Pressing a thumb button on a pipette must push down a ring-shaped collar at the bottom of the handle, and this part carries the push between them over 7 mm. Take the collar's top as height zero and the handle's axis as centre: the collar's rim ends at 14.5 mm radius, and a fixed flange of 12.8 mm radius stands just above and inside it; the button's line of push is at 18.7 mm, its underside at 123.2 mm, with a blind hole 26 mm deep, 3.9 mm across in its last 8 mm and wider below. Between them a shelf at 100.7 mm, 2.5 mm thick with a 4.3 mm hole, must stop the upward travel, and a tapering channel leaves 24 mm radius at the bottom, 22.9 mm at the shelf, and at least 10.5 mm of width there. A spring keeps pushing the button off; the thumb may give 50 N. Ethanol, 121 °C steam; 10,000 a year.

The collar lies about 5 mm inward of the thumb's line, so the arm bends as well as being compressed. It therefore has a T section: a web 3 mm thick and a flange 10 × 2.3 mm along the channel's rear wall, which also guides it. Above the toe the stress is about 50 N × 7.1 mm / 35 mm³ = 10 MPa, plus 1 MPa of direct pressure, which is low for glass-filled PP.

The toe reaches in to 13.0 mm radius. That clears the fixed flange by 0.2 mm and covers 1.5 mm of the collar's rim. The flange leans with the channel, so its clearance stays near 0.4 mm.

At 100.7 mm the section ends in a shoulder that meets the shelf. A 4 mm pin goes on through the hole to the end of the button's bore, whose last 8 mm grip it with 0.1 mm of press. Two barbs on it hold the button against its spring. The part is moulded flat, parted along its middle plane.

CAD program (build123d, mm):

```python
"""Ejector arm. Its origin lies level with the collar's top on the button's line of push, 18.7 mm from the handle's axis; +x points away from that axis.
SHELF and BUTTON_Z count from the handle's lower end, 0.2 mm above the collar's top."""

from math import radians, tan
from build123d import *

CUT = Mode.SUBTRACT
DRAFT = 0.6
HANDLE_Z = 128.5
EJECTOR_X = 18.7
PIN_D = 4
SHELF = 100.5
BUTTON_Z = 123
BUTTON_HOLE = 26
COUPLER_FLANGE = 25.6
COLLAR_TOP = HANDLE_Z - 0.2


def lean(length, taper=DRAFT):
    """What a drafted wall moves in over this length."""
    return abs(length) * tan(radians(taper))


def boss(d, z0, z1, mode=Mode.ADD, at=(0, 0), plane=Plane.XY, taper=DRAFT):
    """A round boss or hole in the part being built: d across at z0, narrowing toward z1."""
    base = Plane(plane.from_local_coords((*at, z0)), plane.x_dir, plane.z_dir * (1 if z1 > z0 else -1))
    length = abs(z1 - z0)
    add(Solid.make_cone(d / 2, d / 2 - lean(length, taper), length, base) if taper else Solid.make_cylinder(d / 2, length, base), mode=mode)


def turned(*points, mode=Mode.ADD):
    """The outline (radius, height) revolved about z, in the part being built."""
    with BuildSketch(Plane.XZ) as outline:
        Polygon(*points, align=None)
    revolve(outline.sketch, Axis.Z, mode=mode)


# a T-section bar whose toe presses on the collar and whose pin carries the button
top, toe = SHELF + HANDLE_Z - COLLAR_TOP, COUPLER_FLANGE / 2 + 0.2 - EJECTOR_X
end = top + BUTTON_Z + BUTTON_HOLE - SHELF
with BuildPart() as part:
    with BuildSketch(Plane.XZ):
        Polygon((toe, 0), (3.5, 0), (3, top), (-2.6, top), (-2.6, 18), (toe, 10), align=None)
    extrude(amount=1.5, both=True, taper=DRAFT)
    with BuildSketch(Plane.XZ):
        Polygon((2.6, 0), (4.9, 0), (4.9 - lean(top), top), (2.6 - lean(top), top), align=None)
    extrude(amount=5, both=True, taper=DRAFT)
    boss(PIN_D, top - 2, end, taper=0)
    chamfer(part.edges().sort_by(Axis.Z)[-1], 0.4)
    for z in (end - 2, end - 5):  # barbs that keep the button against its spring
        turned((PIN_D / 2 - 0.25, z), (PIN_D, z), (PIN_D / 2, z - 1.2), mode=CUT)

result = part.part
```
